A hand-wound scissor jack lifts the beaker inside our sonicator. Its base and its platform are 112 mm square plates of 1.2 mm stainless sheet. Your rail joins one side of a plate to the ends of two cross rods.

Dimensions are from the plate's centre and inner face. The rods end in 4 mm pins, 9.8 mm above the plate, reaching from 45.6 to 49 mm sideways. The front pin only turns, 41.95 mm forward of centre. The rear pin slides from 41.95 mm behind centre to 7.95 mm forward of it, and the rail must stop it at both ends.

With the jack down, 5 mm bar ends lie above the rail, their axes 23.4 mm from the plate. Rods and arms are already assembled when the rails go on from the sides.

Forcing the knob with 1 N m pulls about 800 N, shared by four rails: 200 N each. Spills and ethanol are normal. Quantity: 3,000 a year, two per jack.

The rail has to be a pivot, a track and a pair of stops, and one bent strip does all three. I laser-cut it from 1.2 mm 304, which stands spills and spot-welds to the stainless plate, and fold it into an angle 106 mm long.

The upright has a 4.2 mm hole for the front pin and a 4.2 mm slot for the rear one, 53.9 mm long overall. The slot's ends stop the jack, so it needs no separate stops. At 200 N the pin presses on the sheet with 200 / (4 × 1.2) = 42 MPa, which 304 carries easily.

The upright is 17 mm high. That leaves 5.1 mm of metal above the slot, and 3.9 mm of air under the bar ends when the jack is down.

The 10 mm foot turns outward to the plate's edge. The rods' pins are trapped between opposite rails, so the plate is welded on last, and an outward foot can still be reached beside the arms.

CAD program (FreeCAD, mm):

```python
"""Right rail. The origin is on the plate's inner face, 46 mm sideways from its centre; +x points outward and -y forward."""

import math

import FreeCAD as App
import Part
from FreeCAD import Vector

SHEET = 1.2
BEND_R = 1.2
PLATE, RAIL_L, RAIL_X, RAIL_H, ROD_UP = 112, 106, 46, 17, 9.8
ARM_PLAY = 0.2
SPAN_LOW = 83.9
SPAN_HIGH = 34
PIN_D = 4


def angle(foot, upright, length):
    """Bent sheet along y, its heel on the y axis, foot toward +x and upright toward +z."""
    y = -length / 2
    outer = BEND_R + SHEET  # also the x and z of the bend's axis
    mid_in = outer - BEND_R * math.sqrt(0.5)
    mid_out = outer - outer * math.sqrt(0.5)
    profile = Part.Wire([
        Part.makePolygon([Vector(outer, y, 0), Vector(foot, y, 0),
                          Vector(foot, y, SHEET), Vector(outer, y, SHEET)]),
        Part.Arc(Vector(outer, y, SHEET), Vector(mid_in, y, mid_in), Vector(SHEET, y, outer)).toShape(),
        Part.makePolygon([Vector(SHEET, y, outer), Vector(SHEET, y, upright),
                          Vector(0, y, upright), Vector(0, y, outer)]),
        Part.Arc(Vector(0, y, outer), Vector(mid_out, y, mid_out), Vector(outer, y, 0)).toShape(),
    ])
    return Part.Face(profile).extrude(Vector(0, length, 0))


def slot(y, z, separation, width):
    """Slot along y through the upright, centred on y and z."""
    r = width / 2
    y0, y1 = y - separation / 2, y + separation / 2
    outline = Part.Wire([
        Part.LineSegment(Vector(0, y0, z - r), Vector(0, y1, z - r)).toShape(),
        Part.Arc(Vector(0, y1, z - r), Vector(0, y1 + r, z), Vector(0, y1, z + r)).toShape(),
        Part.LineSegment(Vector(0, y1, z + r), Vector(0, y0, z + r)).toShape(),
        Part.Arc(Vector(0, y0, z + r), Vector(0, y0 - r, z), Vector(0, y0, z - r)).toShape(),
    ])
    return Part.Face(outline).extrude(Vector(SHEET, 0, 0))


way = 1

rail = angle(PLATE / 2 - RAIL_X, RAIL_H, RAIL_L)
pin_hole = Part.makeCylinder((PIN_D + ARM_PLAY) / 2, SHEET,
                             Vector(0, -way * SPAN_LOW / 2, ROD_UP), Vector(1, 0, 0))
pin_slot = slot(way * SPAN_HIGH / 2, ROD_UP, SPAN_LOW - SPAN_HIGH - ARM_PLAY, PIN_D + ARM_PLAY)

result = rail.cut(pin_hole).cut(pin_slot)
Part.show(result)
```
